- This link joins the shoulder and elbow of a 20 kg robot. Datum: the shoulder axis and the robot's middle plane.
- Shoulder reducer: Ø172 output, face 85 mm out from the middle plane, 15 M10 threads in three groups at radii 76 and 57, a Ø10 dowel at radius 74, two grease holes at radius 76.
- Elbow reducer: parallel axis 740 mm up, Ø132 output, face 141 mm out, 12 M8 threads at radius 55, a Ø8 dowel and a grease hole at the same radius, another grease hole at the centre.
- Both drives lie on the inner side; the outer side is free.
- Peak torque: 3,000 N m at the shoulder, 1,500 N m at the elbow.
- At its end stops the elbow strikes the arm's front and rear edges about 100 mm below its axis, with some 17 kN.
- The shoulder's stops act about 160 mm from its axis, 32 mm out from the middle plane.
- A Ø35 conduit runs from joint to joint, bending no tighter than 105 mm, and must be shielded.
- Die spray; 200 a year.

Both drives sit on one side, so the arm can be a single hollow beam, with the conduit inside and the screws reached from outside. At 200 a year a cored sand casting gives that shape in one piece.

Round hubs, Ø278 and Ø212, join in a waist 158 × 116 mm with 5.5 mm walls. The shoulder's 3,000 N m puts only about 25 MPa there. The stops decide the material: 17 kN on an edge gives an estimated 240 MPa locally, even with a 6 mm rib cast behind each edge. Ductile iron yields at 320 MPa; cast aluminium would dent.

Open recesses, Ø246 and Ø176, admit the screws and the conduit. Their floors are 22 and 16 mm thick. Fifteen M10 screws at 40 kN each hold 15 × 40 × 0.15 × 0.068 = 6.1 kN m by friction, twice the peak. Spigot seats 7 mm deep centre both reducers. A cast lug beside the lower hub works the shoulder's stops. The outer face carries two tapped pads.

The part in build123d (millimetres):

```python
"""Upper arm. J2 is the shoulder and J3 the elbow; the turret, which turns on J1, carries the shoulder. Forward is -x, outward -y."""

import functools
import math
from typing import NamedTuple
from build123d import *

SHOULDER_OFFSET = 220  # J1 to J2, forward
SHOULDER_HEIGHT = 445
ARM_LENGTH = 740  # J2 to J3
X, Y, Z = Vector(1, 0, 0), Vector(0, 1, 0), Vector(0, 0, 1)
FLOOR = Location()
DRAFT = 1.2  # on castings
STOCK = 3  # left for machining
LEAD = 0.5  # chamfer at seats and spigots
REAM_STOCK = 0.2
PITCHES = {3: 0.5, 4: 0.7, 5: 0.8, 6: 1, 8: 1.25, 10: 1.5, 12: 1.75, 16: 2}
TAP_DRILLS = {3: 2.5, 4: 3.3, 5: 4.2, 6: 5, 8: 6.8, 10: 8.5, 12: 10.2, 16: 14}
FINE, PORT_THREAD = {10: 1, 16: 1.5, 40: 1.5}, 12  # pitches of plugs and glands; how deep their ports are tapped at most
GROOVES = {1.5: (2, 1.2), 2: (3, 1.5)}  # width and depth, by the O-ring's cord
CLEAR = {3: 3.4, 4: 4.5, 5: 5.5, 6: 6.6, 8: 9, 10: 11, 12: 13.5}


class Holes(NamedTuple):
    """Like holes: their mouths, the way out of the metal, size and depth from the mouth."""
    name: str
    spots: list
    way: Vector
    d: float
    depth: float
    kind: str = "drill"  # through; or ream (blind), ream full (to the drill's point), ream through, tap (blind), tap through, port (through, with a fine thread at its mouth)
    sink: tuple = None  # counterbore or spot face: diameter, depth


class Bore(NamedTuple):
    """A stepped bore: (diameter, depth from the mouth), widest first; a third entry marks a seat, which has a lead-in."""
    name: str
    mouth: tuple
    way: Vector
    steps: list


def across(way):
    """The two directions from which angles round an axis count."""
    return (Z, Y) if abs(way.X) > 0.99 else (X, Z) if abs(way.Y) > 0.99 else (X, Y) if abs(way.Z) > 0.99 else (Y, way.cross(Y)) if abs(way.Y) < 0.01 else (Z, way.cross(Z))


def facing(at, way, turn=0):
    """A place whose z is way and whose x lies at an angle round it."""
    u, v = across(way)
    return Location(Plane(at, u * math.cos(math.radians(turn)) + v * math.sin(math.radians(turn)), way))


def polar(centre, way, radius, angles):
    return [(facing(centre, way, a) * Pos(radius, 0, 0)).position for a in angles]


def clusters(centre, way, rows, start):
    """Three like groups of screws, on the posts of a reducer's carrier; rows are (radius, angles)."""
    return [p for k in range(3) for radius, angles in rows for p in polar(centre, way, radius, [start + 120 * k + a for a in angles])]


def outline(points):
    """A polygon of (x, y) or (x, y, corner radius)."""
    with BuildSketch() as sketch:
        Polygon(*[p[:2] for p in points], align=None)
        for x, y, *radius in points:
            if radius:
                fillet(sketch.vertices().sort_by_distance((x, y, 0))[0], radius[0])
    return sketch.sketch


def oblong(x0, x1, y0, y1, radius=0):
    return [(x, y, radius) if radius else (x, y) for x, y in ((x0, y0), (x1, y0), (x1, y1), (x0, y1))]


def dowel_slot(x, y, d, along_x, play=1):
    """It locates a dowel across the line of centres only."""
    dx, dy = d / 2 + play * along_x, d / 2 + play * (not along_x)
    return oblong(x - dx, x + dx, y - dy, y + dy, d / 2 - 0.001)


def disc(x, y, radius):
    with BuildSketch() as sketch:
        with Locations((x, y)):
            Circle(radius)
    return sketch.sketch


def chamfered(points):
    """The corners of a turned outline of (diameter, z) or (diameter, z, chamfer), as (radius, z)."""
    corners, out = [Vector(p[0] / 2, p[1]) for p in points], []
    for k, point in enumerate(points):
        here, sides = corners[k], (corners[k - 1], corners[(k + 1) % len(points)])
        out += [here + (side - here).normalized() * point[2] for side in sides] if len(point) > 2 else [here]
    return [(p.X, p.Y) for p in out]


def section(points, place=FLOOR):
    """The half section of a round piece, to revolve about the z of place."""
    return outline(chamfered(points)).moved(place * Location(Plane.XZ))


def turned(points, place=FLOOR):
    with BuildPart() as body:
        revolve(section(points, place), Axis(place.position, Plane(place).z_dir))
    return body.part


def side_view(sketch, y):
    return sketch.moved(Location(Plane.XZ.offset(-y)))


def drawn(sketch, near, far, parting=0, edge=0):
    """A side view (x, z) drawn out of the sand both ways along y, with draft from the parting and rounded ends."""
    with BuildPart() as body:
        face = side_view(sketch, parting).face()
        if near < parting:
            extrude(face, parting - near, taper=DRAFT)
        if far > parting:
            extrude(-face, far - parting, taper=DRAFT)
        if edge:
            ends = [f for f in body.faces().filter_by(Plane.XZ) if abs(f.center().Y - parting) > 1]
            fillet([e for f in ends for e in f.edges()], edge)
    return body.part


def prism(sketch, plane, length):
    with BuildPart() as body:
        extrude(sketch.moved(Location(plane)), length, dir=plane.z_dir)
    return body.part


def block(x0, x1, y0, y1, z0, z1):
    return prism(outline(oblong(x0, x1, y0, y1)), Plane.XY.offset(z0), z1 - z0)


def bore_section(bore, over):
    points, top = [(0, over)], over
    for k, (d, depth, *seat) in enumerate(bore.steps):
        lip = -bore.steps[k - 1][1] if k else 0
        points += [(d + 2 * LEAD, top)] * (k == 0) + [(d + 2 * LEAD, lip), (d, lip - LEAD)] if seat else [(d, top)]
        points.append((d, -depth))
        top = -depth
    return [*points, (0, top)]


def cut_bores(*bores, over=8):
    for bore in bores:
        add(turned(bore_section(bore, over), facing(bore.mouth, bore.way)), mode=Mode.SUBTRACT)


def cut_holes(*sets):
    """Threads are plain at the major diameter; the tap drill runs three pitches past a blind one."""
    for holes in sets:
        points = [(0, 6), (holes.sink[0], 6), (holes.sink[0], -holes.sink[1]), (holes.d, -holes.sink[1])] if holes.sink else [(0, 1), (holes.d, 1)]
        points.append((holes.d, -min(holes.depth, PORT_THREAD) if holes.kind == "port" else -holes.depth))
        if holes.kind == "port" and holes.depth > PORT_THREAD:
            points += [(holes.d - FINE[holes.d], -PORT_THREAD), (holes.d - FINE[holes.d], -holes.depth)]
        if holes.kind == "tap":
            points += [(TAP_DRILLS[holes.d], -holes.depth), (TAP_DRILLS[holes.d], -holes.depth - 3 * PITCHES[holes.d])]
        if holes.kind == "ream":
            points += [(holes.d - REAM_STOCK, -holes.depth), (holes.d - REAM_STOCK, -holes.depth - 1)]
        cutter = turned([*points, (0, points[-1][1])])
        with Locations(*[facing(spot, holes.way) for spot in holes.spots]):
            add(cutter, mode=Mode.SUBTRACT)


PORT_RING = (10, 2)  # O-ring where a grease port crosses a joint face


def ring_seat(spot, way):
    bore, cord = PORT_RING
    return Bore("O-ring seat", spot, way, [(bore + 2 * cord, GROOVES[cord][1])])


class Dowel(NamedTuple):
    """It clocks a joint that a spigot centres: it is tight in one piece, and stands in a radial slot of the other."""
    d: int
    length: int
    proud: float
    radius: float
    angle: float


class Slot(NamedTuple):
    plane: Plane  # on its mouth
    outline: list
    depth: float


def slot_for(dowel, centre, way):
    return Slot(Plane(facing(centre, way, dowel.angle)), dowel_slot(dowel.radius, 0, dowel.d, True), dowel.proud + 1)


def cut_slot(slot):
    add(prism(outline(slot.outline), slot.plane.offset(-slot.depth), slot.depth), mode=Mode.SUBTRACT)


def zero_hole(centre, axis, radius, angle, d, depth, kind="ream full"):
    way = Plane(facing(centre, axis, angle)).x_dir
    return Holes("Zero hole", [Vector(centre) + way * radius], way, d, depth, kind)


class Cycloid(NamedTuple):
    """A cycloidal reducer with its own main bearings and output seal: the output face lies on z = 0 and looks up."""
    name: str
    ratio: float
    length: float
    carrier: float
    body: float
    flange: tuple  # diameter, from and to below the output face
    bolts: tuple  # circle, count, thread
    nose: float  # the carrier stands this far out of the case
    bore: float  # round the input shaft
    ring_at: float  # O-ring in the seated body, below the output face
    grams: tuple  # case, carrier, input


J2_REDUCER = Cycloid("cycloidal reducer 125, 121 to 1, 1225 N m, with two angular contact main bearings, moment 3430 N m", 121, 85, 172, 190, (226, 49, 67), (208, 16, 10), 23, 41, 77, (3900, 11500, 500))
J3_REDUCER = Cycloid("cycloidal reducer 60, 121 to 1, 600 N m, with two angular contact main bearings, moment 2000 N m", 121, 70, 132, 152, (183, 42, 58), (168, 16, 8), 20, 41, 65, (2500, 5600, 450))
BUFFER = (25, 20, 5)  # polyurethane: diameter, height, floor under its screw
J2_AT = (-SHOULDER_OFFSET, SHOULDER_HEIGHT)  # x, z
J2_FACE = -85
J2_STOP = (160, 42)  # the arm's lug: radius, half its length
J2_BUFFER_Y, J2_FORWARD = -31, 151
NOSE_RADIUS, NOSE_HALF = 168, 16  # the lug's nose carries the forward buffer clear under the turret's gusset
NOSE_Y = -33.5  # that buffer lies flush with the lug's face, and passes the turret's horn by 3
FRONT_STOP = (-218, 254, 15)  # the turret's lug, which the arm's buffer meets: x of its face, z of its underside, y of its far side
HORN = (-18, 40)  # a lug that stands up from the turret and has its zero hole: y, from and to
TURRET_ZERO = Holes("Zero hole", [Vector(J2_AT[0], HORN[1], J2_AT[1] + J2_STOP[0])], Y, 10, HORN[1] - HORN[0], "ream through")
HUB_RADII = (139, 106)  # at J2 and J3
WAIST = (66, 92)  # front and rear edge, from the line of the axes
ARM_WALL, ARM_PARTING = 5.5, -135
ARM_OUTER = [(-148, -145), (-228, 245), (-228, 560), (-185, 852)]  # y, z
ARM_INNER = [(-50, -145), (-50, 176), (-112, 360), (-112, 852)]
HUB_WALLS = (131, 100)  # where the hollow of the arm begins
STOP_RIBS = ((-84, 635), (97, 642))  # x, z; they back the arm's edges from inside, where the elbow's lug strikes
STOP_RIB = (50, 60, 6, 2)  # legs along the inner face and along the edge, thickness, fillet
RECESSES = ((246, -107), (176, -157))  # diameter, floor
J3_FACE = -141
PAD_SIZE, PAD_X, PADS, PAD_SCREWS = (112, 32), 8, ((192, -226), (538, -236)), 30  # pads: z, face
J2_CLUSTERS, J2_CLUSTER_AT = [(76, (-15, 0, 15)), (57, (-10, 10))], 90
J3_CLUSTERS, J3_CLUSTER_AT = [(55, (-27, -9, 9, 27))], 105
J2_DOWEL, J2_PORTS, J3_DRAIN = (74, [270]), (76, [15, 138]), (55, [165])  # radius, angles
J2_PIN = (10, 30)
ARM_CLIPS = ((33, 97, 30), (33, ARM_LENGTH - 24, 15))  # x, z, height of the standoff
J3_DOWEL = Dowel(8, 20, 8, J3_CLUSTERS[0][0], 45)
ARM_BUFFER = Rot(0, J2_FORWARD, 0) * Pos(FRONT_STOP[0] - J2_AT[0] - BUFFER[1], NOSE_Y, -NOSE_RADIUS)  # its foot; square to the turret's lug at the forward stop
ARM_J2_SEAT = Bore("J2 carrier", (0, J2_FACE + 7, 0), Y, [(J2_REDUCER.carrier, 7, "seat")])
ARM_J3_SEAT = Bore("J3 carrier", (0, J3_FACE + 7, ARM_LENGTH), Y, [(J3_REDUCER.carrier, 7, "seat")])
ARM_J2_FLOOR = Bore("J2 screw seat", (0, RECESSES[0][1] - STOCK, 0), -Y, [(178, STOCK)])
ARM_J3_FLOOR = Bore("J3 screw seat", (0, RECESSES[1][1] - STOCK, ARM_LENGTH), -Y, [(130, STOCK)])
ARM_J2_HOLES = Holes("J2 output screws", clusters((0, RECESSES[0][1], 0), Y, J2_CLUSTERS, J2_CLUSTER_AT), -Y, CLEAR[10], J2_FACE - RECESSES[0][1])
ARM_J3_HOLES = Holes("J3 output screws", clusters((0, RECESSES[1][1], ARM_LENGTH), Y, J3_CLUSTERS, J3_CLUSTER_AT), -Y, CLEAR[8], J3_FACE - RECESSES[1][1])
ARM_SLOT, ARM_SLOT_DEPTH = dowel_slot(0, -J2_DOWEL[0], J2_PIN[0], False), 18
ARM_SIGHT_HOLE = Holes("Sight hole over the dowel", polar((0, RECESSES[0][1], 0), Y, *J2_DOWEL), -Y, 6, 6)
ARM_SPARE_TAP = Holes("Spare thread for a clip", polar((0, RECESSES[0][1], 0), Y, 80, [247]), -Y, 6, 10, "tap")
ARM_PORTS = [Holes("J2 grease ports", polar((0, RECESSES[0][1], 0), Y, *J2_PORTS), -Y, 10, J2_FACE - RECESSES[0][1], "port"),
             *[Holes("J3 grease port", polar((0, RECESSES[1][1], ARM_LENGTH), Y, *at), -Y, 10, J3_FACE - RECESSES[1][1], "port") for at in ((0, [0]), J3_DRAIN)]]
ARM_RING_SEATS = [ring_seat(spot + Y * ports.depth, Y) for ports in ARM_PORTS for spot in ports.spots]
ARM_CLIP_TAPS = [Holes("J2 clip", [Vector(side * ARM_CLIPS[0][0], RECESSES[0][1] - STOCK, ARM_CLIPS[0][1]) for side in (-1, 1)], -Y, 6, 21, "tap through", (14, STOCK)),
                 Holes("J3 clip", [Vector(ARM_CLIPS[1][0], RECESSES[1][1], ARM_CLIPS[1][1])], -Y, 6, 16, "tap through")]
ARM_PAD_TAPS = [Holes("Pad", [Vector(PAD_X + side * PAD_SCREWS / 2, face, z) for side in (-1, 1)], -Y, 8, 18, "tap through") for z, face in PADS]
ARM_BUFFER_TAP = Holes("Forward buffer", [ARM_BUFFER.position], Plane(ARM_BUFFER).x_dir, 6, 13, "tap")
ARM_J3_SLOT = slot_for(J3_DOWEL, (0, J3_FACE, ARM_LENGTH), Y)
ARM_ZEROS = [Holes("Zero hole", [Vector(0, J2_BUFFER_Y + 10, J2_STOP[0])], Y, TURRET_ZERO.d, 12, "ream full"), zero_hole((0, J3_FACE - 8, ARM_LENGTH), Y, HUB_RADII[1], 0, 6, 8)]


def waist_arc(waist):
    """Radius and height of the centre of the hollow edge that touches both hubs."""
    reach = lambda r, hub: math.sqrt((r + hub) ** 2 - (r + waist) ** 2)
    low, high = 100, 20000
    for _ in range(50):
        r = (low + high) / 2
        low, high = (r, high) if reach(r, HUB_RADII[0]) + reach(r, HUB_RADII[1]) < ARM_LENGTH else (low, r)
    return r, reach(r, HUB_RADII[0])


def arm_outline(inset=0):
    hubs, ends = (Vector(0, 0), Vector(0, ARM_LENGTH)), []
    with BuildSketch() as sketch:
        with BuildLine():
            for side, waist in zip((-1, 1), WAIST):
                r, z = waist_arc(waist)
                centre = Vector(side * (r + waist), z)
                ends.append([hub + (centre - hub).normalized() * (radius - inset) for hub, radius in zip(hubs, HUB_RADII)])
                ThreePointArc(ends[-1][0], (side * (waist - inset), z), ends[-1][1])
            ThreePointArc(ends[0][0], (0, inset - HUB_RADII[0]), ends[1][0])
            ThreePointArc(ends[0][1], (0, ARM_LENGTH + HUB_RADII[1] - inset), ends[1][1])
        make_face()
    return sketch.sketch


def arm_shape(inset):
    faces = [(y + inset, z, 150) for y, z in ARM_OUTER] + [(y - inset, z, 150) for y, z in ARM_INNER[::-1]]
    faces = [p[:2] if k in (0, 3, 4, 7) else p for k, p in enumerate(faces)]
    with BuildPart() as arm:
        add(drawn(arm_outline(inset), -240, -40, ARM_PARTING))
        add(prism(outline(faces), Plane.YZ.offset(-200), 400), mode=Mode.INTERSECT)
        ends = [f for f in arm.faces() if abs(f.normal_at().Y) > 0.8]
        rims = [e for f in ends for e in f.edges() if sum(any(e.is_same(o) for o in g.edges()) for g in ends) == 1]
        fillet(rims, 5)
    return arm.part


@functools.cache
def arm_casting():
    radius, half = J2_STOP
    nose = [(p.X, p.Z, 4) for p in ((ARM_BUFFER * Pos(0.5, 0, side * NOSE_HALF)).position for side in (-1, 1))]
    lug = [(-25, radius - 13), (half + 1, radius - 13, 5), (half + 1, radius + 14, 5), (-half, radius + 14, 10), *nose]
    with BuildPart() as arm:
        add(arm_shape(0))
        add(turned([(0, -40), (254, -40), (251, -89, 5), (196, -89), (194, J2_FACE + 7), (180, J2_FACE + 7), (164, J2_FACE + 7), (163, J2_FACE + STOCK), (0, J2_FACE + STOCK)], facing((0, 0, 0), Y)), mode=Mode.SUBTRACT)
        add(turned([(0, -100), (190, -100), (188, J3_FACE + 7, 4), (125, J3_FACE + 7), (124, J3_FACE + STOCK), (0, J3_FACE + STOCK)], facing((0, 0, ARM_LENGTH), Y)), mode=Mode.SUBTRACT)
        add(drawn(outline(lug), -58, J2_BUFFER_Y + 10, -58, 3))
        for z, face in PADS:
            with BuildSketch() as pad:
                with Locations((PAD_X, z)):
                    SlotOverall(*PAD_SIZE)
            add(drawn(pad.sketch, face - 2, -205, -205), mode=Mode.ADD)
    return arm.part


@functools.cache
def arm_room():
    """Both recesses and the cable way through the arm between them."""
    inner, (wide, high, thick, blend) = ARM_INNER[-1][0], STOP_RIB
    with BuildPart() as room:
        add(arm_shape(ARM_WALL))
        add(block(-200, 200, -250, 0, 96, 676), mode=Mode.INTERSECT)
        for z, radius in zip((0, ARM_LENGTH), HUB_WALLS):
            add(prism(disc(0, z, radius), Plane.XZ, 250), mode=Mode.SUBTRACT)
        for x, z in STOP_RIBS:
            with BuildPart(mode=Mode.SUBTRACT) as rib:
                add(prism(outline([(x, inner), (x - math.copysign(wide, x), inner), (x, inner - high)]), Plane.XY.offset(z - thick / 2), thick))
                fillet(rib.edges().group_by(SortBy.LENGTH)[-1], blend)
            fillet(room.edges(Select.NEW), blend)
        add(prism(outline(oblong(-52, 52, -186, -114, 16)), Plane.XY.offset(80), 70))
        add(prism(outline(oblong(-40, 44, -205, -161, 14)), Plane.XY.offset(ARM_LENGTH - 120), 70))
        for z, (d, floor) in zip((0, ARM_LENGTH), RECESSES):
            add(turned([(0, floor - STOCK), (d - 3, floor - STOCK, 4), (d + 3, -255), (0, -255)], facing((0, 0, z), Y)))
    return room.part


with BuildPart() as arm:
    add(arm_casting())
    add(arm_room(), mode=Mode.SUBTRACT)
    for z, face in PADS:
        add(block(PAD_X - 60, PAD_X + 60, face - 5, face, z - 20, z + 20), mode=Mode.SUBTRACT)
    cut_bores(ARM_J2_SEAT, ARM_J3_SEAT, ARM_J2_FLOOR, ARM_J3_FLOOR, *ARM_RING_SEATS, over=2)
    add(prism(outline(ARM_SLOT), Plane.XZ.offset(-J2_FACE), ARM_SLOT_DEPTH), mode=Mode.SUBTRACT)
    cut_slot(ARM_J3_SLOT)
    cut_holes(ARM_J2_HOLES, ARM_J3_HOLES, ARM_SIGHT_HOLE, ARM_SPARE_TAP, *ARM_PORTS, *ARM_CLIP_TAPS, *ARM_PAD_TAPS, ARM_BUFFER_TAP, *ARM_ZEROS)

result = arm.part
```
